Three cables, 4.7, 4.7 and 3.5 mm thick, enter a plastic cover through its top wall. Close the opening round them against metal dust and fume, from inside the cover.

Measure from the cover's open rim and its centre line. The opening is 36 wide, centred, and runs from 16 to 30 mm from the rim. A mouth 10 to 11 wide joins it to the rim, centred 6 mm to the left, seen from above with the rim towards you. The cables pass on the mouth's centre line, 23 from the rim. Inside, the wall is smooth, 70 wide and 37 deep.

The cover is pushed on over cables that are already connected, so the seal must let them in from the rim. The rim itself presses on a gasket and has to stay free. We build 200 covers a year.

Cables that are already connected cannot be threaded through a closed hole, so the seal needs a way in from its edge. It is a flat piece of self-adhesive foam, 3 mm thick, cut to outline and stuck under the cover's top wall.

The three cables bundle to about 1.2 x √(4.7² + 4.7² + 3.5²) = 9 mm, which is the size of the hole. The smallest circle round them is 9.5 mm, so the foam grips them, but it does not fill the valleys between them: the cables take up 44.3 of the hole's 63.6 mm², and about 19 mm² stays open to dust and fume. The hole alone therefore does not seal. Once the cover is on, the fitter presses non-setting sealing putty from above between the cables and into the slit's end at the hole, until no gap shows. Over the foam's 3 mm that takes about 60 mm³, and it stays below the cover's top. As the putty does not set, the cover still comes off over the cables; fresh putty goes in when it is back on. A slit runs from the hole to the rim, along the middle of the mouth, and opens as the cover slides on. It is a plain knife cut, which takes no foam away, so that its sides lie together again behind the cables. A slit 0.4 mm wide does not close: a gap of 0.4 x 18 mm stays open. The program draws the cut 0.02 mm wide, only so that it shows.

The piece is 46 mm wide and ends 34 mm from the rim. That leaves a band of 5 mm at each side of the opening and 4 mm beyond it for the adhesive. It starts 0.5 mm inside the rim, so that no foam gets into the gasket joint.

CAD program (FreeCAD, mm):

```python
"""Cable seal, seen from above: x from the cover's centre line, y from its rim. The face on z = 0 is the adhesive one."""

import FreeCAD as App
import Part
from FreeCAD import Vector

NZ = Vector(0, 0, -1)


def pair(half, centre=0):
    return (centre - half, centre + half)


HEAD_FRONT = 40
FOCUS_Y = 60
SHELL_SLOT = (pair(18), pair(7, FOCUS_Y + 4))
SHELL_CABLE_X, SHELL_CABLE_D, CABLE_SEAL_T = -6, 9, 3
SHELL_CABLES = (SHELL_CABLE_X, sum(SHELL_SLOT[1]) / 2 - HEAD_FRONT - 1)  # in the seal under the shell's top


def block(x, y, z):
    return Part.makeBox(x[1] - x[0], y[1] - y[0], z[1] - z[0], Vector(x[0], y[0], z[0]))


def rounded(x, y, z, r):
    bar = block(x, y, z)
    upright = [e for e in bar.Edges if e.BoundBox.ZLength > (z[1] - z[0]) / 2]
    return bar.makeFillet(r, upright)


seal = rounded(pair(23), (0.5, 34), (-CABLE_SEAL_T, 0), 2)
seal = seal.cut(Part.makeCylinder(SHELL_CABLE_D / 2, CABLE_SEAL_T, Vector(*SHELL_CABLES, 0), NZ))  # putty fills the gaps between the cables
seal = seal.cut(block(pair(0.01, SHELL_CABLE_X), (0, SHELL_CABLES[1]), (-CABLE_SEAL_T, 0)))  # a knife cut, which takes no foam away; its width only makes it show

result = seal
Part.show(result)
```
